One side wall is to serve both sides of a nest box and seed feeder, 20,000 a year. Datum: middle of its bottom edge, inner face.

- End walls, 120 mm apart, have rebates 5 mm deep and 13 mm wide. Gables stand on them at 137.5 mm, also 120 mm apart. They lift off with the roof, and this wall must locate them.
- The roof's underside falls outward at 45 degrees and is 155 mm up at 13 mm out.
- The floor's top is at 12 mm. Sunflower seed must pass out over it, and birds' heads in. A sill on this wall's outer face, from 13 to 31 mm up, keeps the seed from running away.
- A 6 mm perch slides through at 6 mm up. Its O-ring, 7.2 mm outside, runs in a 6.8 mm floor bore and must grip and stop in this wall when drawn out.
- A 2 mm lock pin enters one end at 143 mm up and 8 mm out, dips 8 degrees and reaches 10 mm in. It holds 60 N upward.
- The box needs air. Rain reaches the outside.

I start from a 13 mm pine strip to fill the rebates, 130 mm long, with level grain. It rises to 161.5 mm and is bevelled to stay 0.5 mm under the roof. Above 133.5 mm it narrows to 119 mm and stands between the gables, with its top corners cut off as lead-ins.

The feed opening is 70 x 22 mm from floor level, with 8 mm corners for the router. Its top keeps a 2 mm land, then flares outward at 45 degrees for the birds' heads.

The perch hole is 6.8 mm for the first 2.5 mm from inside, to grip the O-ring, then 6.4 mm to stop it. Countersunk mouths lead the ring in.

The lock bore is 3 mm with a 5 mm funnel, so the pin finds it. It is in one end only: turned end for end, the same wall puts the second pin diagonally opposite. Three 5 mm vents sit at 147 mm, and V grooves decorate the outside.

The part in FreeCAD (millimetres):

```python
"""Lock wall."""

from math import cos, radians, sin, tan
import FreeCAD as App
import Part
from FreeCAD import Vector

SEAM = 137.5  # the gables stand on the end walls here
ROOM, WALL = 120, 13  # depth and thickness
INNER, OUTER = ROOM / 2, ROOM / 2 + WALL
FLOOR, REBATE = 12, 5
HOUSED = ROOM + 2 * REBATE
BETWEEN = ROOM - 1  # length of what stands between the ends
GROOVE_PITCH = 14.7
WALL_GROOVES = dict(width=2.2, first=6, count=9, pitch=GROOVE_PITCH)
SHOULDER_R, LEAD_IN = 4, 4  # the tops of the side walls guide the gables
SHOULDER = SEAM - SHOULDER_R
SIDE_BEVEL, ROOF_GAP = 7, 0.5  # top of the side walls
VENT_D, VENT_Z, VENT_PITCH = 5, 147, 16
FEED_LENGTH, FEED_HEIGHT, FEED_R = 70, 22, 8  # three sunflower seeds high
FEED_TOP = FLOOR + FEED_HEIGHT
FLARE_R, FLARE_LAND = 12, 2  # the opening's top flares outward at 45 degrees, for the birds' heads
FLARE_Z, FLARE_LENGTH = FEED_TOP + WALL - FLARE_LAND - FLARE_R, FEED_LENGTH - 2 * FEED_R
PERCH_Z = 6
PERCH_BORE, PERCH_HOLE, PERCH_STEP = 6.8, 6.4, 2.5  # the bore runs on into the wall, where the O-ring stops at the step
PERCH_FUNNEL = 7.6  # each mouth leads the O-ring in
PITCH, RIDGE = 45, 228  # RIDGE is the underside's apex
GABLE_WIDTH = 149
LOCK_X, LOCK_Z = 68, 145  # the pin at the gable's outer face: out from the house's middle, and up
LOCK_DIP = 8
LOCK_BORE, LOCK_FUNNEL, LOCK_DEPTH = 3, 5, 10  # in the side wall
LOCK_WALL_TOP = RIDGE - OUTER * tan(radians(PITCH)) + SIDE_BEVEL - ROOF_GAP
LOCK_SEAT = Vector(BETWEEN / 2, LOCK_Z - (OUTER - BETWEEN / 2) * tan(radians(LOCK_DIP)), LOCK_X - INNER)
LOCK_AXIS = Vector(cos(radians(LOCK_DIP)), sin(radians(LOCK_DIP)), 0)
SIDE_SECTION = [(0, 0), (LOCK_WALL_TOP, 0), (LOCK_WALL_TOP, WALL - SIDE_BEVEL), (LOCK_WALL_TOP - SIDE_BEVEL, WALL), (0, WALL)]


def prism(points, direction):
    return Part.Face(Part.makePolygon(points + points[:1])).extrude(direction)


def strip(section, length):
    return prism([Vector(-length / 2, y, z) for y, z in section], Vector(length, 0, 0))


def grooves(z, width, first, count, pitch):
    """What a 90 degree cutter takes out of the face at z."""
    r = width / 2
    return [
        strip([(y - r, z), (y, z - r), (y + r, z), (y, z + r)], GABLE_WIDTH)
        for y in [first + i * pitch for i in range(count)]
    ]


def rounded_block(x, y, length, height, radius):
    """A block through the wall, centred on x and y, with its upright edges rounded."""
    block = Part.makeBox(length, height, WALL, Vector(x - length / 2, y - height / 2, 0))
    upright = [e for e in block.Edges if abs(e.tangentAt(e.FirstParameter).z) > 0.9]
    return block.makeFillet(radius, upright)


def funnel_hole(diameter, funnel, depth, mouth, direction):
    """A hole with a 90 degree countersink at its mouth."""
    bore = Part.makeCylinder(diameter / 2, depth, mouth, direction)
    return bore.fuse(Part.makeCone(funnel / 2, 0, funnel / 2, mouth, direction))


# the top stands between the gables
shoulders = [
    rounded_block(side * (BETWEEN + ROOM) / 2, SHOULDER + ROOM / 2, ROOM, ROOM, SHOULDER_R)
    for side in (-1, 1)
]
lead_ins = [
    prism(
        [
            Vector(x - LEAD_IN, LOCK_WALL_TOP, 0),
            Vector(x, LOCK_WALL_TOP - LEAD_IN, 0),
            Vector(x + LEAD_IN, LOCK_WALL_TOP, 0),
            Vector(x, LOCK_WALL_TOP + LEAD_IN, 0),
        ],
        Vector(0, 0, WALL),
    )
    for x in (-BETWEEN / 2, BETWEEN / 2)
]
feed = rounded_block(0, FLOOR + FEED_HEIGHT / 2, FEED_LENGTH, FEED_HEIGHT, FEED_R)
vents = [Part.makeCylinder(VENT_D / 2, WALL, Vector(i * VENT_PITCH, VENT_Z, 0)) for i in (-1, 0, 1)]

flare_depth = WALL - FLARE_LAND
flare_tip = FLARE_R - flare_depth
flare_middle = strip(
    [
        (FLARE_Z - flare_tip, FLARE_LAND),
        (FLARE_Z + flare_tip, FLARE_LAND),
        (FLARE_Z + FLARE_R, WALL),
        (FLARE_Z - FLARE_R, WALL),
    ],
    FLARE_LENGTH,
)
half_cone = Part.makeCone(flare_tip, FLARE_R, flare_depth, Vector(0, 0, 0), Vector(0, 0, 1), 180)
flare_ends = [
    half_cone.rotated(Vector(0, 0, 0), Vector(0, 0, 1), -90 * side).translated(
        Vector(side * FLARE_LENGTH / 2, FLARE_Z, FLARE_LAND)
    )
    for side in (-1, 1)
]
flare = flare_middle.multiFuse(flare_ends)

perch_hole = funnel_hole(PERCH_HOLE, PERCH_FUNNEL, WALL, Vector(0, PERCH_Z, WALL), Vector(0, 0, -1))
perch_bore = funnel_hole(PERCH_BORE, PERCH_FUNNEL, PERCH_STEP, Vector(0, PERCH_Z, 0), Vector(0, 0, 1))
lock_mouth = Part.makeCylinder(LOCK_FUNNEL / 2, LOCK_DEPTH, LOCK_SEAT, LOCK_AXIS)
lock_bore = funnel_hole(LOCK_BORE, LOCK_FUNNEL, LOCK_DEPTH, LOCK_SEAT, LOCK_AXIS * -1)

result = strip(SIDE_SECTION, HOUSED)
for tool in (
    shoulders
    + lead_ins
    + [feed]
    + vents
    + [perch_hole, perch_bore, flare]
    + grooves(WALL, **WALL_GROOVES)
    + [lock_mouth, lock_bore]
):
    result = result.cut(tool)
result = result.removeSplitter()
Part.show(result)
```
